- Holds a pilot burner beside a cutting torch, so that its flame meets the nozzle's tip.
- Datum: the burner block's lower screw; x toward the torch, y up, in mm.
- Burner block: M4 threads at (0,0) and (0,11).
- Torch head: M4 threads at (76.7,1.3) and (92.5,-1.5).
- Nozzle's tip: (61,-134), its axis 15 mm from the plane of the faces; the burner's axis is 11 mm from that plane.
- Burner block and torch head have flat faces in one plane, and the part lies against them.
- An earth lug for the spark's return goes under the head of the screw at (0,11), so the part must conduct.
- Load: burner with its fittings, about 5 N, plus the pull of one hose, in any position.
- The block reaches 150 °C; flame and slag are close.
- Two a year.

Both faces lie in one plane, so a flat strip joins them without a fold, and the hole pattern roughly sets the burner's aim. The flame's middle passes 4 mm to the side of the nozzle's; the flame leaves a 5.5 mm port and widens, so it still meets the 7 mm tip. Laser cutting places all four holes in one go. They are 4.5 mm for M4, which leaves a quarter of a millimetre each way to adjust. With the block's screws 11 mm apart, that lets the burner tilt by 2.6° each way, about 7 mm at the nozzle's tip, and the torch's screws add about 3.5 mm. So aim the burner at the tip before tightening the screws.

304 stands 150 °C and spatter, and it conducts well enough for the spark's return. Paint or anodising under the lug would not.

The strip is 5 mm thick, about 106 mm long and 22 to 26 mm high. With 5 N at 77 mm from the nearest torch screw, bending is about 5 MPa even across a hole, so strength doesn't set the thickness. The stiff section keeps the flame on the nozzle when the hose tugs. Outer corners are rounded to 3 mm, except for one blunt corner on the upper edge.

CAD program (FreeCAD, mm):

```python
"""Pilot bracket. x toward the torch and y up, but the burner block's lower screw is at (-599, -186); the face z = 5 lies against the block and the torch head."""

import FreeCAD as App
import Part
from FreeCAD import Vector

TIP = (-538, -320)
TORCH_LEAN = 10
PILOT_AT = (-597, -189)
HEAD_SPAN = (122, 150)
BRACKET_T = 5
CLEAR = {3: 3.4, 4: 4.5, 5: 5.5, 6: 6.6, 8: 9, 10: 11}

TORCH = App.Placement(
    Vector(*TIP, 0),
    App.Rotation(Vector(0, 0, 1), -TORCH_LEAN) * App.Rotation(Vector(1, 0, 0), -90),
)  # z up the torch, x away from the burner, y toward the program's -z

HEAD_SCREWS = [tuple(TORCH.multVec(Vector(x, 0, sum(HEAD_SPAN) / 2)))[:2] for x in (-8, 8)]
PILOT_SCREWS = [(-2, y) for y in (3, 14)]

y0, y1 = PILOT_AT[1] - 3, PILOT_AT[1] + 20
points = [
    Vector(PILOT_AT[0] - 9, y0, 0),
    Vector(HEAD_SCREWS[1][0] + 7, y0 - 4, 0),
    Vector(HEAD_SCREWS[1][0] + 7, y1 - 5, 0),
    Vector(PILOT_AT[0] + 30, y1 + 1, 0),
    Vector(PILOT_AT[0] - 9, y1, 0),
]
strip = Part.Face(Part.makePolygon(points + points[:1])).extrude(Vector(0, 0, BRACKET_T))

# Round the upright edges, except at the blunt corner on top
corners = [
    e for e in strip.Edges
    if abs(e.CenterOfMass.z - BRACKET_T / 2) < 0.01 and e.CenterOfMass.y < y1 + 0.5
]
strip = strip.makeFillet(3, corners)

screws = HEAD_SCREWS + [(PILOT_AT[0] + x, PILOT_AT[1] + y) for x, y in PILOT_SCREWS]
for x, y in screws:
    strip = strip.cut(Part.makeCylinder(CLEAR[4] / 2, BRACKET_T + 2, Vector(x, y, -1)))

result = strip
Part.show(result)
```
